In a hotplate's heater pack, this part compresses a disc spring that presses the pack's middle against the plate. Heights run down from the plate's underside: an M4 stud ends at 8 mm and has a 5.5 mm flange down to 1 mm, with no full thread above 2 mm. The pack has a 6.5 mm hole and ends at 6.5 mm. The spring, 12.5 mm outside and 6.2 mm bore, lies under it and gives its 120 N, when hot, at a height of 0.55 mm, whatever the fitter's torque. Magnets turn round the axis outside a 16.6 mm circle, and a rotor's hub turns 10.35 mm down. The place is hot, up to about 400 °C, and is reached from below with a spanner. The yearly need is 10,000.

A plain nut would leave the spring's load to the fitter's hand. This one has a 6 mm sleeve that runs up through the pack and stops against the stud's flange. Its length of 7.55 mm, less the 1.5 mm head, fixes the spring's gap at 0.55 mm.

The sleeve has 0.25 mm a side in the pack and centres the spring with 0.1 mm a side. The head is 8 mm across flats, so it bears on the spring's inner edge and its 9.2 mm corners stay inside the magnets' circle. It ends 1.8 mm above the rotor's hub.

The bore is opened to 4.2 mm for the top 1.5 mm, which clears the stud's unthreaded end; otherwise the nut would bind before it seats. Stainless steel 303 stands the heat and cuts freely. Hexagonal bar gives the spanner flats without milling, and the rest is turned.

The part in OpenSCAD (millimetres):

```openscad
// Centre nut. Its sleeve is tightened against the stud's flange, so that the disc spring alone loads the stack
// Drawn sleeve up, with z = 0 at the head's lower face, 8.55 below the plate's underside; the names in _Z are heights above the bench

$fn = 96;
eps = 0.01;

PLATE_Z = 101;
PLATE_T = 1;
SPREADER_T = 1.5;
HEATER_T = 1;
INSULATION_T = 2;  // the felt is 3 thick before it is squeezed
BACKING_T = 2;
SPREADER_Z = PLATE_Z - PLATE_T - SPREADER_T;
HEATER_Z = SPREADER_Z - HEATER_T;
INSULATION_Z = HEATER_Z - INSULATION_T;
BACKING_Z = INSULATION_Z - BACKING_T;
STUD_FLANGE = [5.5, 1];  // diameter, thickness
DISC_GAP = 0.55;
CENTRE_NUT_AF = 8;
CENTRE_NUT_HEAD = 1.5;
CENTRE_NUT_D = 6;
CENTRE_NUT_BORE = 4;
CENTRE_NUT_RELIEF = [4.2, 1.5];  // diameter, depth
CENTRE_NUT_Z = BACKING_Z - DISC_GAP - CENTRE_NUT_HEAD;
CENTRE_NUT_H = PLATE_Z - PLATE_T - STUD_FLANGE[1] - CENTRE_NUT_Z;

module hexagon(across) {
    circle(d = across / cos(30), $fn = 6);
}

difference() {
    union() {
        linear_extrude(CENTRE_NUT_HEAD) hexagon(CENTRE_NUT_AF);
        cylinder(d = CENTRE_NUT_D, h = CENTRE_NUT_H);
    }
    translate([0, 0, -eps])
        cylinder(d = CENTRE_NUT_BORE, h = CENTRE_NUT_H + 2 * eps);
    translate([0, 0, CENTRE_NUT_H - CENTRE_NUT_RELIEF[1]])
        cylinder(d = CENTRE_NUT_RELIEF[0], h = CENTRE_NUT_RELIEF[1] + eps);
}
```
